- Caps the open end of a drone's landing skid and stands on the ground.
- Skid: thin-walled level tube, 16 mm outside diameter, sawn square.
- It should soften the touch-down, grip on wet grass and concrete, and keep mud out of the tube.
- It must stay on in flight, yet be pulled off and replaced by hand.
- Heavy landing: 42 N on each foot, at any point round the tube, because the skid may be fitted in any turn.
- Sun, rain, frost.
- Yearly need: 480.

Because the skid can sit in any turn, the foot is a body of revolution. EPDM stands sun and frost, and it gives grip and cushioning in one material. It is pressed in a two-part mould round a core pin, which draws out along the tube's axis.

- Hold: the bore is 15.6 mm for a 16 mm tube and 26 mm deep. The rubber is stretched by about 2.6 % and grips without adhesive. The mouth widens to 17.6 mm, to start it on the tube.
- Cushion: at 29 mm outside diameter there are about 6.5 mm of rubber between tube and ground.
- End: a closed cap 4 mm thick shuts the tube.
- Grip: two grooves, 1 mm deep, run round the outside.
- Both ends taper to 21 mm with rounded shoulders, so the foot slides over grass and doesn't catch.

The model, in FreeCAD:

```python
"""Foot. A ribbed rubber cap; the skid's end lies on z = 0 and the skid runs to -z."""

import FreeCAD as App
import Part
from FreeCAD import Vector

FOOT_D, FOOT_L, FOOT_END_D, FOOT_CAP, FOOT_GRIP = 29, 30, 21, 4, 0.4
SKID_D = 16

r, low = FOOT_D / 2, FOOT_CAP - FOOT_L
points = [
    (0, 0),
    ((SKID_D - FOOT_GRIP) / 2, 0),
    ((SKID_D - FOOT_GRIP) / 2, low + 1),
    (SKID_D / 2 + 0.8, low),
    (FOOT_END_D / 2, low),
    (r, low + 5),
    (r, FOOT_CAP - 5),
    (FOOT_END_D / 2, FOOT_CAP),
    (0, FOOT_CAP),
    (0, 0),
]
section = Part.Face(Part.makePolygon([Vector(x, 0, z) for x, z in points]))
foot = section.revolve(Vector(0, 0, 0), Vector(0, 0, 1), 360)

rims = [e for e in foot.Edges if isinstance(e.Curve, Part.Circle) and abs(e.Curve.Radius - r) < 1e-5]
foot = foot.makeFillet(4, rims)

grooves = [Part.makeTorus(r + 0.4, 1.4, Vector(0, 0, FOOT_CAP - FOOT_L * k / 3)) for k in (1, 2)]
foot = foot.cut(grooves)

result = foot
Part.show(result)
```
